Two opposed bars push a landed drone to the middle of a platform 2,400 mm square. Each is carried at its middle only. Heights count from the deck.

- The carrier is a 12 mm steel fin with a ledge 15 mm wide at 57 mm, and an upright face 25 mm high behind it.
- The bar must pass over the platform's rim, 44 mm high, and over the drone's skids, 36 mm high.
- The drone is touched between 58 and 82 mm, up to 365 mm from the bar's middle.
- The drive pushes with 400 N, and 900 N at a jam. The bar may give a few millimetres but not stay bent.
- Outdoors when in use, and should be seen easily.
- 60 a year.

A jam sets the material. With 900 N at 365 mm from the middle, 279 mm beyond the gussets that tie the bar to its fin, the moment is 251 N m. A box section 20 mm deep in the pushing direction, 40 mm high and 2 mm thick has a modulus of about 1,340 mm³, so it sees 187 MPa. S235 would have only a quarter in hand, just where a weld ends; S355 has nearly twice the strength needed, and springs back. At the normal 400 N the stress is 83 MPa, and the bar gives a little over 1 mm.

Set on the ledge, the 40 mm height runs from 57 to 97 mm. That covers the whole band where the drone is touched, and clears the rim by 13 mm.

The bar runs the platform's full 2,400 mm. It is sawn square from stock, with no holes, welded to the fin and painted yellow.

Welded to the fin alone, the bar would have too weak a joint for a jam. There 329 N m would leave the bar over the fin's 12 mm, as a push and a pull of 27 kN; on 40 mm of weld a side with a 2 mm throat that is about 340 MPa, where a weld in S355 may carry about 250. So an S355 gusset 6 mm thick stands on each side of the fin, flush with the bar's underside, 80 mm along the bar's back and 45 mm along the fin. Welded above and below, it gives the 27 kN another 90 mm of weld a side, which sees about 150 MPa even without the first 40 mm. On the bar's thin wall, push and pull now lie some 115 mm apart and fall to about 3 kN. The bar is tacked to the fin and the gussets are set against both before the seams are welded.

The part in OpenSCAD (millimetres):

```openscad
// Side bar.

$fn = 96;

PAD_R = 1200;
SIDE_BAR = [20, 40, 2];
FIN_T = 12;
GUSSET = [80, 45, 6, 5];  // along the bar, along the fin, thickness, blunt end

eps = 1;

module oblong(w, h, radius) {
    offset(r = radius) offset(delta = -radius) square([w, h], center = true);
}

// A box section along x about the origin.
module tube(section, length) {
    w = section[0];
    h = section[1];
    wall = section[2];
    rotate([90, 0, 90])
        difference() {
            linear_extrude(length, center = true)
                oblong(w, h, 2 * wall);
            linear_extrude(length + 2 * eps, center = true)
                oblong(w - 2 * wall, h - 2 * wall, wall);
        }
}

module gusset(s) {
    along = GUSSET[0];
    deep = GUSSET[1];
    t = GUSSET[2];
    nose = GUSSET[3];
    back = -SIDE_BAR[0] / 2;
    low = -SIDE_BAR[1] / 2;
    start = s * FIN_T / 2;
    end = s * (FIN_T / 2 + along);
    translate([0, 0, low])
        linear_extrude(t)
            polygon([[start, back + 1], [end, back + 1], [end, back - nose], [start, back - deep]]);
}

union() {
    tube(SIDE_BAR, 2 * PAD_R);
    // the fin stands between the gussets, behind the bar; they reach 1 into its wall, as the weld does
    for (s = [-1, 1])
        gusset(s);
}
```
